This part insulates the rear end of a small motor's stator and carries its terminals and connection board. Heights are from the stack's end face, angles from a tooth.

- Stack: bore 18.6; twelve teeth 2.5 wide, slot openings 1.6, backs of the tooth tips 9.9 out at the opening and 10.3 at the tooth's side, slot floors 15.2 out. Three 1.3 holes at radius 16.1 (0, 120, 240°); six bosses of 1.2, 0.2 high, at radius 15.4 (30°, then every 60°).
- Slot liners: aramid paper 0.13 thick on the walls of each slot, running on through your slots to the surface under the coils.
- Coils: between radius 10.5 and 15, their end turns building up 2.1 over your surface.
- Pins: 24, 0.5 thick and 4.2 long, 15.9 out along each tooth and 1.3 either side. Each takes a wire wrap 0.6 high under the board.
- Board: 1 thick, underside at 3.8, with 1.3 wide notches ending round radius 16.35 (15, 135, 255°).
- Resin then covers everything, to 34.9 diameter.

Expect 130 °C and 300 V. 20,000 a year. All sizes in mm.

Glass-filled, flame-retardant PBT, injection moulded, suits the heat, the voltage and so many small features in one piece.

A floor 1.2 mm thick follows the iron's teeth and slots. Walls up to 3 mm on its inner and outer edges keep the end turns between radius 10.5 and 15.2 mm. The bore is 19 mm, so the plastic stays 0.2 mm back from the iron's.

The outer wall holds the pins in holes 2 mm deep and 0.02 mm wider than the pins, which are glued in. Three rests lift the board to 3.8 mm, which clears the end turns at 3.3 mm and leaves room for the wraps on the 3 mm wall. A 1.2 mm peg on each rest places the board, and three more underneath place the part on the stack. Shallow pockets of 1.4 mm clear the iron's bosses.

The rim is 34 mm across, with a flat 16.7 mm from the axis for the gate, so its vestige stays under the resin's skin.

The model, in CadQuery:

```python
"""Rear insulator."""

from math import atan2, cos, degrees, hypot, radians, sin
import cadquery as cq

SLIP = 0.02
LEAD_IN = 0.3
SLOTS = 12
STATOR_BORE = 18.6
SLOT_ANGLE = 360 / SLOTS
STATOR_TURN = SLOT_ANGLE / 2  # the stator's pieces are drawn with a tooth on X, and stand with a slot at the top
TOOTH_ANGLES = [k * SLOT_ANGLE for k in range(SLOTS)]
TOOTH_W, SLOT_OPENING, TIP_R, SHOE_R, YOKE_R, SLOT_R = 2.5, 1.6, 9.9, 10.3, 15.2, 0.25
INTERLOCK_R = 15.4
INTERLOCK_D = 1.2
INTERLOCK_H = 0.2
PEG_R = 16.1
INTERLOCK_ANGLES, PEG_ANGLES = TOOTH_ANGLES[1::2], TOOTH_ANGLES[::4]
INSULATOR_D, INSULATOR_BORE, INSULATOR_T, INSULATOR_H, PEG_D, PEG_L = 34, 19, 1.2, 3, 1.2, 1.4
INSULATOR_GATE_Y = 16.7  # a flat in the rim, which keeps the gate's vestige under the resin's skin
COIL_R = (10.5, 15)
PIN_D = 0.5
PIN_AT = (15.9, 1.3)
PIN_IN = 2
RING_BOARD_H = 3.8
RING_PEG_R = 16.35
RING_PEG_ANGLES = (30, 150, 270)


def polar(r, angle):
    return r * cos(radians(angle)), r * sin(radians(angle))


def ring_of(r, angles):
    return [polar(r, a) for a in angles]


def turned(*points):
    """A turned shape, from the (diameter, z) pairs of its half section."""
    return cq.Workplane("XZ").polyline([(d / 2, z) for d, z in points]).close().revolve(360, (0, 0), (0, 1))


def beside_tooth(r, aside):
    """A point beside a tooth, for a sketch of the slot that lies on X."""
    c, s = polar(1, SLOT_ANGLE / 2)
    return r * c + aside * s, r * s - aside * c


def make_slot(height):
    """A slot with its opening to the bore."""
    side = [
        (STATOR_BORE / 2 - 1, SLOT_OPENING / 2),
        (TIP_R, SLOT_OPENING / 2),
        beside_tooth(SHOE_R, TOOTH_W / 2),
        beside_tooth(YOKE_R, TOOTH_W / 2),
    ]
    outline = [(x, -y) for x, y in side] + [(YOKE_R / cos(radians(SLOT_ANGLE / 2)), 0)] + side[::-1]
    return cq.Workplane("XY").polyline(outline).close().extrude(height).edges("|Z").edges(">>X[-2]").fillet(SLOT_R)


def flats_ring(r):
    """The corners of a polygon with a flat, r from the centre, across each tooth."""
    return ring_of(r / cos(radians(SLOT_ANGLE / 2)), [angle + SLOT_ANGLE / 2 for angle in TOOTH_ANGLES])


def make_front_insulator():
    """Covers the stack's end, which is at z = 0; the end turns lie between its inner and outer walls."""
    slot = make_slot(INSULATOR_H).val()
    slots = cq.Workplane("XY").polarArray(0, SLOT_ANGLE / 2, 360, SLOTS).eachpoint(lambda loc: slot.moved(loc))
    gate_flat = (
        cq.Workplane("XY")
        .box(INSULATOR_D, 1, INSULATOR_H, centered=(True, False, False))
        .translate((0, -INSULATOR_GATE_Y - 1, 0))
    )
    coil_room = (
        cq.Workplane("XY", origin=(0, 0, INSULATOR_T))
        .polyline(flats_ring(YOKE_R))
        .close()
        .polyline(flats_ring(COIL_R[0]))
        .close()
        .extrude(INSULATOR_H)
    )
    peg = turned((0, 0), (PEG_D, 0), (PEG_D, LEAD_IN - PEG_L), (PEG_D - LEAD_IN, -PEG_L), (0, -PEG_L)).val()
    pegs = cq.Workplane("XY").pushPoints(ring_of(PEG_R, PEG_ANGLES)).eachpoint(lambda loc: peg.moved(loc))
    return (
        cq.Workplane("XY")
        .circle(INSULATOR_D / 2)
        .circle(INSULATOR_BORE / 2)
        .extrude(INSULATOR_H)
        .cut(slots)
        .cut(gate_flat)
        .cut(coil_room)
        .union(pegs)
    )


def pin_places():
    """The start and the finish pin of each coil."""
    r, aside = hypot(*PIN_AT), degrees(atan2(PIN_AT[1], PIN_AT[0]))
    return [polar(r, angle + side * aside) for angle in TOOTH_ANGLES for side in (-1, 1)]


def board_peg():
    return turned((0, 0), (PEG_D, 0), (PEG_D, PEG_L - LEAD_IN), (PEG_D - LEAD_IN, PEG_L), (0, PEG_L))


def make_rear_insulator():
    """Also holds the terminal pins, and carries the connection board on three rests with pegs."""
    peg_places = ring_of(RING_PEG_R, [angle - STATOR_TURN for angle in RING_PEG_ANGLES])
    top = cq.Workplane("XY", origin=(0, 0, INSULATOR_H))
    rests = (
        top.polarArray(RING_PEG_R, RING_PEG_ANGLES[0] - STATOR_TURN, 360, len(RING_PEG_ANGLES))
        .rect(0.9, 2.6)
        .extrude(RING_BOARD_H - INSULATOR_H)
    )
    round_rests = top.pushPoints(peg_places).circle(PEG_D / 2).extrude(RING_BOARD_H - INSULATOR_H)
    peg = board_peg().val()
    pegs = (
        cq.Workplane("XY")
        .pushPoints([(x, y, RING_BOARD_H) for x, y in peg_places])
        .eachpoint(lambda loc: peg.moved(loc))
    )
    pin_holes = top.pushPoints(pin_places()).circle((PIN_D + SLIP) / 2).extrude(-PIN_IN)
    interlock_room = (  # room for the last sheet's pegs
        cq.Workplane("XY")
        .pushPoints(ring_of(INTERLOCK_R, INTERLOCK_ANGLES))
        .circle(INTERLOCK_D / 2 + 0.1)
        .extrude(INTERLOCK_H + 0.05)
    )
    return (
        make_front_insulator()
        .union(rests)
        .union(round_rests)
        .union(pegs)
        .cut(pin_holes)
        .cut(interlock_room)
    )


result = make_rear_insulator()
```
